This lever works the latch of a spare wheel carrier on the back of a vehicle. It lies in front of a steel arm and is lifted at its left end.

Datum: the shaft's axis, at the handle's rear face, which runs 4 mm in front of the arm. Seen from the front:
- The shaft ends in a stub, 16 mm diameter and 10 mm long, with a 5 mm cross hole at mid-length.
- A fixed 16 mm stop pin, 34 mm to the left, stands 4 mm into the handle's thickness. It must limit the turn to 36 degrees, both ways.
- A bought locking plunger with an M16 x 1.5 body must meet a hole in the arm 58 mm left and 12 mm up.
- Room when shut: 194 mm left, 72 mm right, 50 mm up and down.
- The latch needs 16.5 Nm; gloved hand, at most 120 N. Rough use: 250 N.
- Only slight drag on the shaft keeps the lifted handle up.
- Salt and mud; 1,500 a year.

At 120 N the latch needs a lever of at least 138 mm. The handle reaches 188 mm, so a hand that presses it down 170 mm out needs 97 N. To lift it, gloved fingers take hold in a window of 78 x 24 mm, as there is no room for them under the shut handle. The window's middle is 140 mm out, where 16.5 Nm takes 118 N, and 9 mm of metal is left at the end. With its middle only 116 mm out, the pull would be 142 N, 22 N too much.

I cut it from 15 mm 6061-T6 plate, then mill and powder-coat it. Aluminium weighs a third of steel, so the drag on the shaft has less to hold up. The thickness comes from the stub: its socket is 10.5 mm deep and still leaves a floor behind the 2 mm recess in the front face.

A 5 mm cross pin carries the torque. With 250 N at 170 mm it takes 42.5 Nm / 16 mm = 2.7 kN on each side of the stub, and bears on 12 mm of aluminium at about 44 MPa.

The stop is a curved groove in the back, 18 mm wide and 5 mm deep, so the pin has 1 mm of air all round except at the ends, where it stops the handle after 36 degrees. The plunger screws into a hole through the plate.

The part in FreeCAD (millimetres):

```python
"""Handle. Lever cut from plate. Its back lies on z = 0; the stop pin runs in the curved groove."""

from math import cos, degrees, radians, sin

import FreeCAD as App
import Part
from FreeCAD import Vector

PLUNGER_D = 16
LATCH_TURN = 36
HANDLE_T = 15
HANDLE_TOP = 32
HANDLE_LOW = -48
STUB_D = 16
STUB = 10
SOCKET_D, SOCKET_DEPTH, CROSS_PIN, CROSS_PIN_AT = STUB_D + 0.08, STUB + 0.5, 5, STUB / 2
STOP_R, STOP_D, STOP_GROOVE, STOP_DEPTH = 34, 16, 18, 5
STOP_PLAY = degrees((STOP_GROOVE - STOP_D) / 2 / STOP_R)
STOP_ARC = (180 + STOP_PLAY, 180 + LATCH_TURN - STOP_PLAY)
HANDLE_POCKET, POCKET_R, POCKET_DEPTH = [(-38, -20), (7, -22), (30, -2), (16, 18), (-26, 18)], 6, 2
TRIGGER = (-58, 12)


def prism(points, z, height):
    corners = [Vector(x, y, z) for x, y in points]
    outline = Part.makePolygon(corners + corners[:1])
    return Part.Face(outline).extrude(Vector(0, 0, height))


def upright_edges(shape):
    return [e for e in shape.Edges if abs(e.Vertexes[0].Z - e.Vertexes[-1].Z) > 0.001]


def make_handle_blank():
    length, width = 78, 24
    x, y = -140, -11  # at least 138 mm out, so that a lift takes at most 120 N
    window = Part.makeBox(length, width, HANDLE_T, Vector(x - length / 2, y - width / 2, 0))
    window = window.makeFillet(8, upright_edges(window))

    left = -188
    blank = prism(
        [(left, HANDLE_LOW), (5, HANDLE_LOW), (55, -6), (32, HANDLE_TOP), (-70, HANDLE_TOP), (-82, 22), (left, 22)],
        0,
        HANDLE_T,
    )
    blank = blank.makeFillet(3, [e for e in upright_edges(blank) if e.Vertexes[0].X > left + 1])
    blank = blank.makeFillet(8, [e for e in upright_edges(blank) if e.Vertexes[0].X < left + 1])
    return blank.cut(window)


def polar(radius, angle):
    return Vector(radius * cos(radians(angle)), radius * sin(radians(angle)), 0)


pocket = prism(HANDLE_POCKET, HANDLE_T - POCKET_DEPTH, POCKET_DEPTH)
pocket = pocket.makeFillet(POCKET_R, upright_edges(pocket))

start, end = STOP_ARC
middle = (start + end) / 2
inner, outer = STOP_R - STOP_GROOVE / 2, STOP_R + STOP_GROOVE / 2
end_tip = polar(STOP_R, end) + polar(STOP_GROOVE / 2, end + 90)
start_tip = polar(STOP_R, start) + polar(STOP_GROOVE / 2, start - 90)
groove_outline = Part.Wire([
    Part.Arc(polar(outer, start), polar(outer, middle), polar(outer, end)).toShape(),
    Part.Arc(polar(outer, end), end_tip, polar(inner, end)).toShape(),
    Part.Arc(polar(inner, end), polar(inner, middle), polar(inner, start)).toShape(),
    Part.Arc(polar(inner, start), start_tip, polar(outer, start)).toShape(),
])
groove = Part.Face(groove_outline).extrude(Vector(0, 0, STOP_DEPTH))

socket = Part.makeCylinder(SOCKET_D / 2, SOCKET_DEPTH)
plunger_hole = Part.makeCylinder(PLUNGER_D / 2, HANDLE_T, Vector(*TRIGGER, 0))
cross_hole = Part.makeCylinder(
    CROSS_PIN / 2, 4 * HANDLE_TOP, Vector(0, -2 * HANDLE_TOP, CROSS_PIN_AT), Vector(0, 1, 0)
)

result = (
    make_handle_blank()
    .cut(pocket)
    .cut(groove)
    .cut(socket)
    .cut(plunger_hole)
    .cut(cross_hole)
)
Part.show(result)
```
